A drone's folding arm is a channel, open below. This part closes it, guards the wires and takes the landing foot.

Datum: pivot axis; x toward the hull, y toward the tail, z from the ground.
- The arm above ends at z 28.5: a 17.2 mm root, a straight beam 16.6 mm wide, and a 27.5 mm pod at (-77, 28). Its tongue hangs 0.8 mm lower, 0.78 to 1.5 mm inside the edge, with gaps 5.9 mm across at the arm screws and one at the leads' exit.
- Arm screw bosses: (-29.2, 16.3) and (-32.8, 6.3).
- The root turns on a post that tapers from 7.16 mm at z 22 to 7.05 at z 28.5. A spring presses it with 40 N onto a fixed ring at z 22, 13.6 to 16.6 mm across.
- Five leads, from z 23.2 up, leave the root toward (7, -4.9).
- A foot 25.15 mm across seats at z 20.5, with three screws 9.2 mm from the pod's centre, at 100, 220 and 340°. They bite in 4 mm bosses, which the arm hangs down to z 22.5.
- A lamp board, 23.6 mm across and 0.8 mm thick, lies above the foot and shines down through it.
- The hull's opening starts at z 21.7.

Quantity: 50,000 a year.

The 40 N spring load passes through this cover, so a thin lid alone won't do. A sleeve round the post, 9.3 mm outside and 7.25 inside, rises to the arm's root and carries the load at about 1.5 MPa (40 N on 27 mm²). The fixed ring lies 2.15 mm outside the sleeve, so the 1.2 mm floor between them bends, and is stressed most. Reckoned as a strip held at the sleeve alone, it carries 40 N / 29.2 mm x 2.15 mm = 2.9 N mm per mm of width, or about 12 MPa. ABS yields near 40 MPa, so the floor doesn't give at once. But the spring never lets go, and ABS creeps, most of all in a hot car: sprung joints kept at 60 °C for 1000 hours must still show that the floor neither sags nor cracks. The two screw tubes also reach full height. The outer edge stops 0.15 mm short, which leaves an even shadow line instead of a seam that never quite closes.

ABS moulded with 1.2 mm walls is enough for the rest. The shape opens straight up and down. A rebate takes the arm's tongue, so the two channels lock into a box. The notch for the leads is 6 mm wide with leaning sides, where the mould halves shut on each other.

Under the pod, a recess centres the foot against a 1.2 mm sole. The lamp board lies on top of that sole, over a 14 mm window. Three clearance holes let the foot's screws clamp foot, sole and board together against the arm's bosses. Arm screw heads sink into counterbores from below.

The model, in CadQuery:

```python
"""Rear left arm cover."""

from math import atan2, degrees, hypot, radians, tan
import cadquery as cq

WALL = 1.4  # shells
THIN = 1.2  # arms and inner pieces
DRAFT = 0.6
SHUT = 3.2  # edges of notches, where one half of the mould shuts on the other
REVEAL = 0.15  # shadow gap at the seams
LAP_PLAY = 0.08
ARM_BLEND = 2
INSIDE_R = WALL / 2  # in the corners between walls
CLEAR_D = 2.0
SINK_D = 3.6
TUBE_D = 5.6
SEAT = 1.5  # plastic under a screw's head
PIVOT = (43, 59.5)
MOTOR = (120, 87.5)
ARM_HALF, ARM_BEVEL = 8.3, 2.6
ARM_LAP = 0.8
ARM_LOW_Z = 22
ARM_SEAM_Z = 28.5
ARM_SCREW_AT, ARM_SCREW_OFF = 33, 5.3
WIRE_EXIT = 215  # where the wires leave the root
POD_R = 13.75
POD_LOW_Z = 19.5
SOLE_Z = 20.5
ROOT_R = 8.6
POST_D = 6.9
POST_PLAY = 0.35
FOOT_R = 12.6
FOOT_SCREW_R = 9.2

# the arm is drawn along x, from the pivot to the pod
ARM_LENGTH = hypot(MOTOR[0] - PIVOT[0], MOTOR[1] - PIVOT[1])
ARM_ANGLE = degrees(atan2(MOTOR[1] - PIVOT[1], MOTOR[0] - PIVOT[0]))


def rise(run, angle):
    return run * tan(radians(angle))


def closed(half):
    """A symmetric outline from its right half."""
    return [*half, *((-x, y) for x, y in reversed(half))]


def peg(x, y, d, root, tip, draft=DRAFT):
    """A boss or a core pin, d across at its tip."""
    length = abs(tip - root)
    way = cq.Vector(0, 0, 1 if tip > root else -1)
    return cq.Workplane(obj=cq.Solid.makeCone(d / 2 + rise(length, draft), d / 2, length, cq.Vector(x, y, root), way))


def counterbore(x, y, mouth, joint, seat=SEAT):
    """The way of a screw from below, up to the joint that it clamps."""
    shank = cq.Workplane(origin=(x, y, mouth)).circle(CLEAR_D / 2).extrude(joint + 0.1 - mouth)
    return peg(x, y, SINK_D, mouth, joint - seat).union(shank)


def swept(half_section):
    return cq.Workplane("YZ").polyline(closed(half_section)).close().extrude(ARM_LENGTH)


def beam(wall=0.0, blend=0.0):
    """The lower half of the bevelled beam; blend rounds the corners that lie off the seam."""
    half = ARM_HALF - wall
    body = swept([
        (half, ARM_SEAM_Z + (1 if wall else 0)),
        (half - 0.1, ARM_LOW_Z + ARM_BEVEL + 0.4 * wall),
        (half - 0.1 - ARM_BEVEL + 0.6 * wall, ARM_LOW_Z + wall),
    ])
    return body.edges("|X and (not >Z)").fillet(blend) if blend else body


def arm_outline(by, root, tip):
    """Beam, root and pod at the seam, set in, with draft from root to tip."""
    half = ARM_HALF - by
    return (
        swept([(half + 0.02, root), (half, tip)])
        .union(peg(0, 0, 2 * (ROOT_R - by), root, tip, 1))
        .union(peg(ARM_LENGTH, 0, 2 * (POD_R - by), root, tip, 1))
    )


def wire_exit():
    root, tip = ARM_SEAM_Z + 1, ARM_LOW_Z + THIN
    return (
        cq.Workplane("YZ", origin=(6, 0, 0))
        .polyline(closed([(3, tip), (3 + rise(root - tip, SHUT), root)]))
        .close()
        .extrude(ROOT_R + 1 - 6)
        .rotate((0, 0, 0), (0, 0, 1), WIRE_EXIT - ARM_ANGLE)
    )


def arm_cover_rooms():
    """The channel, the ring round the root's sleeve, the wires' exit, the lap's rebate and the pod."""
    ring = peg(0, 0, 2 * (ROOT_R - THIN), ARM_SEAM_Z + 1, ARM_LOW_Z + THIN)
    pod = peg(ARM_LENGTH, 0, 2 * (POD_R - THIN) - 0.3, ARM_SEAM_Z + 1, SOLE_Z + THIN, 1)
    return [
        beam(THIN, INSIDE_R),
        ring.faces("<Z").edges().fillet(THIN / 2),
        wire_exit(),
        arm_outline(WALL / 2, ARM_SEAM_Z + 0.1, ARM_SEAM_Z - ARM_LAP - LAP_PLAY),
        pod.faces("<Z").edges().fillet(0.5),
    ]


def make_arm_cover():
    pod = peg(ARM_LENGTH, 0, 2 * POD_R - 0.3, ARM_SEAM_Z, POD_LOW_Z, 1).faces("<Z").edges().chamfer(0.25)
    cover = beam(blend=ARM_BLEND).union(peg(0, 0, 2 * ROOT_R - 0.2, ARM_SEAM_Z, ARM_LOW_Z, 1)).union(pod)
    for room in arm_cover_rooms():
        cover = cover.cut(room)
    cover = cover.cut(peg(ARM_LENGTH, 0, 2 * FOOT_R + 0.15, POD_LOW_Z - 1, SOLE_Z, 1))
    cover = cover.cut(
        cq.Workplane(origin=(40, 0, ARM_SEAM_Z - REVEAL)).box(140, 60, 5, centered=(True, True, False))
    )

    # sleeve round the pivot post, screw tubes and the window for the light
    screws = [(ARM_SCREW_AT, side * ARM_SCREW_OFF) for side in (1, -1)]
    cover = cover.union(peg(0, 0, POST_D + 2.4, ARM_LOW_Z + 0.5, ARM_SEAM_Z))
    for x, y in screws:
        cover = cover.union(peg(x, y, TUBE_D, ARM_LOW_Z, ARM_SEAM_Z).intersect(beam(0.2)))
    cover = cover.cut(peg(0, 0, POST_D + POST_PLAY, ARM_LOW_Z - 1, ARM_SEAM_Z + 0.1, 0.5))
    cover = cover.cut(peg(0, 0, POST_D, ARM_LOW_Z - 0.1, ARM_LOW_Z + 0.7, 35))
    for x, y in screws:
        cover = cover.cut(counterbore(x, y, ARM_LOW_Z - 1, ARM_SEAM_Z))
    sole = cq.Workplane(origin=(ARM_LENGTH, 0, SOLE_Z))
    cover = cover.cut(sole.circle(7).extrude(THIN))
    return cover.cut(sole.polarArray(FOOT_SCREW_R, 60, 360, 3).circle(CLEAR_D / 2).extrude(THIN))


result = make_arm_cover().rotate((0, 0, 0), (0, 0, 1), ARM_ANGLE).mirror("YZ")
```
